In a worn back-assist suit, an eight-sided tube houses a muscle that pulls on a rope. Please design the rear half of the right-hand tube.

- Datum: the tube's axis, with heights measured down from the top rivet. The tube runs from -22 to 365 mm.
- Plugs 12 mm deep fill both ends. On this half their flats lie 22.9, 27.0, 32.6, 29.8 and 28.9 mm from the axis, turned 37.5°, 60°, 45° and 37.5° from one to the next. The tube parts at the middle of the first and last flats.
- M4 threads in the plugs: 6 mm from each end, 7 mm from the first parting line; at the bottom also on the last one.
- The second flat lies on the frame's rear plate, which has 3.3 mm holes at 0, 130 and 260 mm, 11.5 mm inboard of the axis.
- The front half closes the tube, and lies outside on the last flat.
- The muscle is 44 mm thick. Its rope end must be reached through the first flat.
- Load: 2,500 N endwise. Outdoors, light. 300 a year.

The plugs dictate the flats, so this is a folding job: 1.5 mm 5052-H32, laser-cut and bent four times at a 1.5 mm inside radius, which this alloy takes. At 300 a year that needs no die. A half tube stays open, so the brake's punch can get out.

The last flat runs 8.5 mm past the parting line. The front half laps over it, and six 3.2 mm rivets along the line each have 8.5 mm to this shell's edge.

Half of a pointed window is cut into the first flat, from 10 to 330 mm. Between 42 and 290 mm it takes the whole half flat and its bend. That saves mass and opens the way to the rope's end.

What is left there is about 92 mm of developed width, or 134 mm² beside a rivet hole. Even if this half took all 2,500 N, the mean stress would be 19 MPa. The ends stay closed round the plugs, where the M4 screws pass through 4.5 mm holes.

The model, in CadQuery:

```python
"""Rear shell right."""

from math import cos, hypot, radians, sin, tan
import cadquery as cq

sheet = 1.5
sheet_radius = 1.5
frame_depth = 60
rivet_pitch = 130
rivet_hole = 3.3
clear = {3: 3.4, 4: 4.5, 5: 5.5, 6: 6.6}
seam_face = 30
side_face = 26
leg_bends = (37.5, 60, 45, 37.5)
seam_gap = 0.5
axis_to_seam = 24.5
rivet_to_corner = 14.5
leg_top = -22
leg_end = 365
end_screw_in = 6
seam_screw_x = 7
seam_lap = 8.5  # on the far side each shell reaches so far past the middle
lap_rivets = (0, 85, 170, 240, 280, 320)
window_tips = (10, 330)
window_rear = ((10, 25, 60), (42, 290), (10, 316, 50))  # round corner of the upper edge, the straight run, round corner of the lower edge


def polar(r, angle):
    return cq.Vector(r * cos(radians(angle)), r * sin(radians(angle)))


headings = [sum(leg_bends[:k]) for k in range(5)]
seam_turn = leg_bends[0]
corner_face = (frame_depth - seam_face * sin(radians(seam_turn)) - side_face * sin(radians(2 * seam_turn))) / sin(radians(leg_bends[2]))
leg_corners = [cq.Vector(0, -axis_to_seam)]
for size, heading in zip((seam_face / 2, side_face, corner_face, side_face), headings):
    leg_corners.append(leg_corners[-1] + polar(size, heading))
leg_rivets = [k * rivet_pitch for k in range(3)]
top_screw, end_screw = leg_top + end_screw_in, leg_end - end_screw_in


def shell_outline(inset=0):
    """The corners of the shell's section, inset from its outside."""
    inward = [polar(1, h + 90) for h in headings]
    moves = [inward[0], *((a + b) * (1 / (1 + a.dot(b))) for a, b in zip(inward, inward[1:]))]
    corners = [c + m * inset for c, m in zip(leg_corners, moves)]
    return [(seam_gap / 2, corners[0].y), *((c.x, c.y) for c in corners[1:]), (-seam_lap, corners[-1].y)]


def facet(k):
    """The outside of a shell's face k, counted from the seam: x runs round the leg, y up it."""
    return cq.Plane(origin=leg_corners[k], xDir=polar(1, headings[k]), normal=polar(1, headings[k] - 90))


def standing_on(corners):
    """Picks the upright edges that stand on the given corners of the section."""
    return lambda e: any(hypot(e.Center().x - x, e.Center().y - y) < 1e-3 for x, y in corners)


bend_reach = (sheet_radius + sheet) * tan(radians(seam_turn / 2))  # from the seam face's corner to the ends of its bend
seam_flat = seam_face / 2 - bend_reach

# bent sheet
outside, inside = shell_outline(), shell_outline(sheet)
shell = (
    cq.Workplane("XY")
    .workplane(offset=-leg_end)
    .polyline(outside + inside[::-1])
    .close()
    .extrude(leg_end - leg_top)
    .edges("|Z")
    .filter(standing_on(outside[1:5]))
    .fillet(sheet_radius + sheet)
    .edges("|Z")
    .filter(standing_on(inside[1:5]))
    .fillet(sheet_radius)
)

# window, in the seam face and on through its bend
(upper_x, upper_down, upper_radius), (run_top, run_end), (lower_x, lower_down, lower_radius) = window_rear
seam_window = (
    cq.Workplane("XZ", origin=(0, -axis_to_seam, 0))
    .polyline([
        (0, -window_tips[0]),
        (upper_x, -upper_down),
        (seam_flat, -run_top),
        (seam_flat, -run_end),
        (lower_x, -lower_down),
        (0, -window_tips[1]),
    ])
    .close()
    .extrude(2 * sheet, both=True)
    .edges(cq.selectors.NearestToPointSelector((upper_x, -axis_to_seam, -upper_down)))
    .fillet(upper_radius)
    .edges(cq.selectors.NearestToPointSelector((lower_x, -axis_to_seam, -lower_down)))
    .fillet(lower_radius)
)
bend_window = (
    cq.Workplane(facet(1))
    .polyline([
        (-2 * sheet, -run_top),
        (bend_reach, -run_top),
        (bend_reach, -run_end),
        (-2 * sheet, -run_end),
    ])
    .close()
    .extrude(2 * sheet, both=True)
)
shell = shell.cut(seam_window).cut(bend_window)

# screws of the seam and rivets of the side face
seam_screws = (
    cq.Workplane(facet(0))
    .pushPoints([(seam_screw_x, -top_screw), (seam_screw_x, -end_screw)])
    .circle(clear[4] / 2)
    .extrude(-2 * sheet)
)
side_rivets = (
    cq.Workplane(facet(1))
    .pushPoints([(rivet_to_corner, -down) for down in leg_rivets])
    .circle(rivet_hole / 2)
    .extrude(-2 * sheet)
)
shell = shell.cut(seam_screws).cut(side_rivets)

# screw and rivets of the far seam
on_lap = cq.Workplane("XZ", origin=(0, leg_corners[-1].y + sheet, 0))
lap_screw = on_lap.center(0, -end_screw).circle(clear[4] / 2).extrude(3 * sheet)
lap_holes = (
    cq.Workplane("XZ", origin=(0, leg_corners[-1].y + sheet, 0))
    .pushPoints([(0, -down) for down in lap_rivets])
    .circle(rivet_hole / 2)
    .extrude(3 * sheet)
)
shell = shell.cut(lap_screw).cut(lap_holes)

result = shell.mirror("YZ")
```
